- Upper arm of a small robot arm, between shoulder and wrist.
- Mates at each end with a flat round pad, Ø48. The two pads face each other, 250 mm apart.
- Each pad has a centred recess Ø39 × 1.6 deep, eight M2 threads evenly spaced on Ø44, and two Ø2.5 dowels on Ø43.5 that stand out 2.5 mm.
- The dowels stand opposite each other, each midway between two threads, and in line from pad to pad. Their heads are diamond-shaped, relieved along the line between them.
- Inside the recess, a Ø30 opening leads through each pad into a vented housing.
- The M2 screws have heads Ø3.8 and go in from the tube's side.
- The wrist's axis must stay parallel to the shoulder's, within about 0.1°.
- Peak bending: 14 N·m.
- Every gram counts at the end of the arm. Vacuum, so no closed spaces.
- 3 a year.

At 14 N·m almost any tube is strong enough, so the ends decide the size. The screw heads reach in to 20.1 mm from the axis. A Ø39 tube leaves them 0.6 mm, and a Ø48 flange just covers them on the outside.

The wall is 1.5 mm. Its section modulus is 1,595 mm³, which gives 9 MPa at the peak. The whole tube weighs about 130 g in aluminium 6061-T6.

Flanges and tube are one piece, turned from bar and bored right through, so there is no weld to distort the ends. Each flange is 3 mm thick. A spigot, 1.4 mm long, centres it in the 1.6 mm recess and leaves the flange to seat.

Two dowel holes in each flange fix the angle between the ends. Both ends are alike, and the open bore vents into the housings.

The part in FreeCAD (millimetres):

```python
"""Tube."""

import math
import FreeCAD as App
import Part
from FreeCAD import Vector

UPPER_ARM = 305  # from the shoulder's axis to the wrist's
CLEAR = {2: 2.4, 2.5: 2.9, 3: 3.4, 4: 4.5}
PILOT_PLAY = 0.04  # comes off each spigot
LEAD_IN = 0.3
DOWEL_SLIP = 2.53
PAD_R = 24
PAD_FACE = 27.5
TUBE_R, TUBE_BORE_R, TUBE_FLANGE_T, TUBE_SPIGOT, TUBE_PCD, TUBE_N = 19.5, 18, 3, 1.4, 44, 8
TUBE_L = UPPER_ARM - 2 * PAD_FACE


def polar(r, angle):
    return r * math.cos(math.radians(angle)), r * math.sin(math.radians(angle))


def circle(pcd, n, start=0):
    return [polar(pcd / 2, start + k * 360 / n) for k in range(n)]


def section(*corners):
    """A half section to revolve about z, from corners (r, z) or (r, z, chamfer)."""
    points = []
    for k, corner in enumerate(corners):
        here = Vector(corner[0], 0, corner[1])
        if len(corner) == 2:
            points.append(here)
        else:
            for other in (corners[k - 1], corners[(k + 1) % len(corners)]):
                along = Vector(other[0], 0, other[1]) - here
                along.normalize()
                points.append(here + along * corner[2])
    return Part.Face(Part.makePolygon(points + [points[0]]))


def holes(points, d, start, end):
    """Holes along z, from start to end."""
    return [Part.makeCylinder(d / 2, end - start, Vector(x, y, start)) for x, y in points]


def spigot(r):
    return r - PILOT_PLAY / 2


TUBE_HOLES, TUBE_DOWELS = circle(TUBE_PCD, TUBE_N, 180 / TUBE_N), circle(TUBE_R + PAD_R, 2)

inner, end = TUBE_L / 2 - TUBE_FLANGE_T, TUBE_L / 2
half = [(TUBE_R, inner), (PAD_R, inner), (PAD_R, end, LEAD_IN), (spigot(TUBE_R), end), (spigot(TUBE_R), end + TUBE_SPIGOT, LEAD_IN), (TUBE_BORE_R, end + TUBE_SPIGOT)]
profile = section(*half, *[(r, -z, *edge) for r, z, *edge in reversed(half)])
tube = profile.revolve(Vector(0, 0, 0), Vector(0, 0, 1), 360)
tube = tube.cut(holes(TUBE_HOLES, CLEAR[2], -end, end) + holes(TUBE_DOWELS, DOWEL_SLIP, -end, end))

result = tube
Part.show(result)
```
